Job: back up the fixed end of a ceramic piezo stack, so that the set screw behind it can press without twisting or chipping it.

Datum is the stack's end face, 5 × 5 mm, centred on the axis. The screw comes along the same axis from behind. Its hardened tip is 4.6 mm across, with a crown of 50 mm radius, and it is turned under load once, at assembly. Force: up to 670 N.

The stack lies in a bay 6.4 mm wide and 8 high. The bay ends 2.8 mm behind the datum, and its two upright corners there have a 1.1 mm radius. To get the stack in, the fitter slides it back 0.5 mm towards that end, then forward again. Quantity is 200 a year; the place is dry and indoors.

The block is a rectangle that nearly fills the bay: 6.2 mm wide in 6.4, and 7.8 high in 8. That alone doesn't spare the ceramic, since the block could turn about 1.5 degrees before its sides touch. So its back is flat, and the screw's crown meets it in one small spot, which passes on little torque.

That spot decides the material. At 670 N a 50 mm crown bears on a spot of about 0.6 mm radius, with 3 × 670 / (2π × 0.6²) = 890 MPa at its centre, enough to dent soft steel. 420 stainless at 50 HRC holds it. The block is milled, hardened, then ground on both faces, so that the ceramic gets a flat seat.

Thickness is 2 mm, which leaves 0.8 mm to the bay's end. The back edges carry a 0.8 mm bevel: when the stack is slid back 0.5 mm, square edges would strike the bay's rounded corners.

The model, in OpenSCAD:

```openscad
// Preload block. The stack's face lies on z = 0; the seat screw's crown touches the other in one spot, and so can't twist the stack

$fn = 96;

preload_w = 6.2;
preload_h = 7.8;
preload_t = 2;
preload_bevel = 0.8;

module block() {
    hull() {
        linear_extrude(preload_t - preload_bevel)
            square([preload_h, preload_w], center = true);
        linear_extrude(preload_t)
            square([preload_h - 2 * preload_bevel, preload_w - 2 * preload_bevel], center = true);
    }
}

block();
```
